First reduction wheel of a small servo, 30,000 a year. The motor's brass pinion drives it: 11 teeth, module 0.3, 20° pressure angle, profile shift +0.4, with axes 9 mm apart. It should slow the motor's 17,100 rpm by about 4.5 and pass on 0.03 N m at stall.

Heights are from a plane 0.5 mm above the gear deck. The motor pinion's teeth reach from -0.2 to 2.2 mm. On the wheel's own axis a fixed boss, 5.4 mm across, comes up to 0.8 mm. Above it sits the steel pinion that the wheel must turn: 12 teeth of module 0.3, cut down to 3.9 mm diameter from 0.85 to 2.0 mm, and 4.35 mm across higher up. Its 2.03 mm bore runs on a fixed 2 mm pin, which passes through the wheel too. Another wheel turns overhead from 2.5 mm. The two should run quietly in light grease.

Centres of 9 mm at module 0.3 ask for 60 teeth in all, so the wheel has 49 and the ratio is 4.45. Its profile shift is -0.4, to match the pinion and keep the centres.

The tooth force is only 0.03 / 0.00735 = 4 N, so acetal is enough. It is light and quiet at 3,800 rpm, and moulding costs less than cutting 49 fine teeth in metal. The wheel is moulded straight round the steel pinion's short teeth, which then carry the torque without a press fit.

The rim is 2 mm wide, and stays 0.5 mm below the wheel overhead. Underneath, a 1 mm deep hollow lets the web pass 0.2 mm above the fixed boss. The hollow runs out to 5.8 mm radius, which leaves about 1 mm under the tooth roots. Web and rim are then nearly equal in thickness and shrink evenly.

The part in build123d (millimetres):

```python
"""Wheel 1."""

import math
from build123d import *

LEAD_IN = 0.2
MESH_1, MESH_2, MESH_3, MESH_4 = (0.3, 11, 49), (0.3, 12, 48), (0.4, 10, 35), (0.5, 11, 33)
SHIFT, TOPPING = 0.4, 0.15  # in modules: profile shift, plus on the pinions and minus on the wheels; the pinions' tips are cut back to a broad land
PRESSURE_ANGLE = 20
ROOT_FILLET = 0.35  # in modules; it clears the corners of the mating tips
THINNING = {MESH_1: 0.03, MESH_2: 0.03, MESH_3: 0.022, MESH_4: 0.023}  # off each tooth; the last two meshes set the output's backlash, and have no more than runs free on moulded centres
GEAR_BORE_D = 2.03
GEAR_GAP = 0.05
CENTRE_PIN_L = 12.8
PIN_TOP_Z = 32.1
CENTRE_PIN_Z = PIN_TOP_Z - CENTRE_PIN_L
BUSH_L = 1.5
PINION_1_Z, PINION_1_L, STUB_D = CENTRE_PIN_Z + BUSH_L + GEAR_GAP, 4.1, 3.9
WHEEL_1_Z, WHEEL_1_T, WHEEL_1_WEB, WHEEL_1_RIM_R = 20, 2, 1, 5.8
ON_BASE = (Align.CENTER, Align.CENTER, Align.MIN)


def tip_d(module, teeth, shift, thin):
    return module * (teeth + 2 + 2 * shift - 2 * TOPPING * (shift > 0))


def pinion_of(mesh):
    return mesh[0], mesh[1], SHIFT, THINNING[mesh]


def wheel_of(mesh):
    return mesh[0], mesh[2], -SHIFT, THINNING[mesh]


def toothed(module, teeth, shift, thin):
    """Involute outline, with a tooth on +x."""
    alpha, pitch_r = math.radians(PRESSURE_ANGLE), module * teeth / 2
    base_r, root_r = pitch_r * math.cos(alpha), pitch_r - module * (1.25 - shift)
    tip_r, corner = tip_d(module, teeth, shift, thin) / 2, ROOT_FILLET * module
    round_r = root_r + corner
    foot_r = max(base_r, round_r)
    thick = module * (math.pi / 2 + 2 * shift * math.tan(alpha)) - thin

    def half(r):
        a = math.acos(min(base_r / r, 1))
        return thick / (2 * pitch_r) + math.tan(alpha) - alpha - math.tan(a) + a

    def at(r, angle):
        return Vector(r * math.cos(angle), r * math.sin(angle))

    edges, step, flank = [], 2 * math.pi / teeth, (foot_r, (foot_r + tip_r) / 2, tip_r)
    root = [(round_r - corner * math.sin(t), half(foot_r) + corner * (1 - math.cos(t)) / round_r) for t in (0, math.pi / 4, math.pi / 2)]
    floor = root[-1][1]
    for k in range(teeth):
        a = k * step
        for side in (-1, 1):
            edges.append(Edge.make_three_point_arc(*(at(r, a + side * half(r)) for r in flank)))
            edges.append(Edge.make_three_point_arc(*(at(r, a + side * angle) for r, angle in root)))
            if foot_r > round_r:
                edges.append(Edge.make_line(at(round_r, a + side * half(foot_r)), at(foot_r, a + side * half(foot_r))))
        edges.append(Edge.make_three_point_arc(*(at(tip_r, a + side * half(tip_r)) for side in (-1, 0, 1))))
        edges.append(Edge.make_three_point_arc(*(at(root_r, a + angle) for angle in (floor, step / 2, step - floor))))
    return Face(Wire(edges))


def make_pinion_1():
    """Its teeth run on as stubs, round which wheel 1 is moulded."""
    stub = WHEEL_1_Z + WHEEL_1_T - PINION_1_Z
    with BuildPart() as pinion:
        extrude(toothed(*pinion_of(MESH_2)), amount=PINION_1_L, dir=(0, 0, 1))
        with BuildSketch():
            Circle(STUB_D)
            Circle(STUB_D / 2, mode=Mode.SUBTRACT)
        extrude(amount=stub, mode=Mode.SUBTRACT)
        Hole(GEAR_BORE_D / 2)
    return pinion.part


def wheel_1_blank():
    """A wide rim on a web that stands over the fixed boss."""
    with BuildPart() as blank:
        extrude(toothed(*wheel_of(MESH_1)), amount=WHEEL_1_T, dir=(0, 0, 1))
        Cone(WHEEL_1_RIM_R, WHEEL_1_RIM_R - LEAD_IN, WHEEL_1_T - WHEEL_1_WEB, align=ON_BASE, mode=Mode.SUBTRACT)
    return blank.part


with BuildPart() as wheel:
    add(wheel_1_blank())
    add(Pos(0, 0, PINION_1_Z - WHEEL_1_Z) * make_pinion_1(), mode=Mode.SUBTRACT)
    Hole(GEAR_BORE_D / 2)

result = wheel.part
```
